- Job: hold the drive hub on the end of a wafer dryer's motor shaft, and keep rinse water from shaft and key.
- Datum: the floor of a round recess in the hub, on the shaft's axis. The recess is 34 mm across and 5 mm deep, with a 0.5 mm corner radius.
- The 19 mm shaft ends 2 mm below the floor and has an M6 thread, 16 mm deep. The hub's keyway opens into the floor and reaches 12.7 mm from the axis.
- A wafer cassette slides in above, 6.35 mm over the floor. Nothing may touch it.
- Load: the clamping force of one M6 screw, at up to 3,000 rpm.
- Surroundings: deionized water and warm nitrogen, 20 to 100 °C. Rust is not allowed.
- 150 a year.

Water has two ways to the shaft's end, under the cap and past its screw, so each gets an O-ring.

The cap is a 33.6 mm disc, 0.2 mm clear of the recess all round. A 27 × 1.5 mm ring lies in a groove 1.14 mm deep, which squeezes it by 24%. The groove starts 13.4 mm from the axis, outside the keyway's 12.7 mm; further in, the keyway would lead water past the ring.

A countersunk M6 screw keeps its head within the disc. At 6 mm thick the cap stays 0.35 mm below the cassette. Under the head a 9 mm pocket holds a 6 × 1.5 mm ring, pressed into the corner by the head's cone. The cone above the pocket, from 9 to 13.4 mm across, still carries the clamping force.

The lower edge has a 0.4 mm chamfer to clear the recess's corner radius. The cap is turned from 316L bar, which stands the water without rusting, and the ring's groove is turned too.

The part in build123d (millimetres):

```python
"""Shaft cap."""

from functools import cache
from build123d import *

ROOT = 0.5
CLEAR = {3: 3.4, 4: 4.5, 5: 5.5, 6: 6.6, 8: 9}
O_RINGS = {"Housing O-ring": (88, 2.5), "Cap O-ring": (27, 1.5), "Hub O-ring": (28, 1.5), "Screw O-ring": (6, 1.5), "Window O-ring": (126, 2.5), "Carrier O-ring": (162, 2),
           "Bonnet O-ring": (30, 2), "Piston O-ring": (24.5, 2), "Stem O-ring": (7.5, 1.5)}  # bore and cord
Z = Vector(0, 0, 1)
ON_FLOOR = (Align.CENTER, Align.CENTER, Align.MIN)


def outline(points):
    """A polygon through (x, y), or (x, y, corner radius)."""
    with BuildSketch() as sketch:
        Polygon(*[p[:2] for p in points], align=None)
        for p in points:
            if len(p) > 2:
                fillet(sketch.vertices().sort_by_distance((p[0], p[1], 0))[0], p[2])
    return sketch.sketch


def turned(points, mode=Mode.ADD):
    """A section (r, z) revolved about z."""
    revolve(Plane.XZ * outline(points), Axis.Z, mode=mode)


def facing(at, way, across=None):
    return Plane(Vector(at), x_dir=across, z_dir=way).location


def boss(places, way, d, length, mode=Mode.ADD):
    with Locations(*[facing(p, way) for p in places]):
        Cylinder(d / 2, length, align=ON_FLOOR, mode=mode)


def drill(places, way, d, depth):
    boss(places, way, d, depth, Mode.SUBTRACT)


def countersink(places, way, d, depth, sunk=0.0):
    """Clearance holes for ISO 10642 screws, whose heads lie sunk under the face."""
    drill(places, way, CLEAR[d], depth)
    with Locations(*[facing(p, way) for p in places]):
        Cone(1.12 * d + sunk, d / 2, 0.62 * d + sunk, align=ON_FLOOR, mode=Mode.SUBTRACT)


def groove_of(ring):
    """Inner radius, outer radius and depth of an O-ring's groove in a face."""
    bore, cord = O_RINGS[ring]
    return bore / 2 - 0.1, bore / 2 + 1.4 * cord - 0.1, 0.76 * cord


def face_groove(ring, z, way):
    inner, outer, depth = groove_of(ring)
    turned([(inner, z), (outer, z), (outer, z + way * depth), (inner, z + way * depth)], Mode.SUBTRACT)


SHAFT_CAP_T = 6
HEAD_GLAND_R = 4.5
HEAD_GLAND_Z = 1.7


@cache
def make_shaft_cap():
    """One O-ring under it and one under its screw's head keep the water from shaft and key."""
    with BuildPart() as part:
        turned([(0, 0), (16.4, 0), (16.8, 0.4), (16.8, SHAFT_CAP_T - ROOT), (16.3, SHAFT_CAP_T), (0, SHAFT_CAP_T)])
        face_groove("Cap O-ring", 0, 1)
        countersink([(0, 0, SHAFT_CAP_T)], -Z, 6, SHAFT_CAP_T)
        turned([(0, HEAD_GLAND_Z), (HEAD_GLAND_R, HEAD_GLAND_Z, ROOT), (HEAD_GLAND_R, SHAFT_CAP_T), (0, SHAFT_CAP_T)], Mode.SUBTRACT)
    return part.part


result = make_shaft_cap()
```
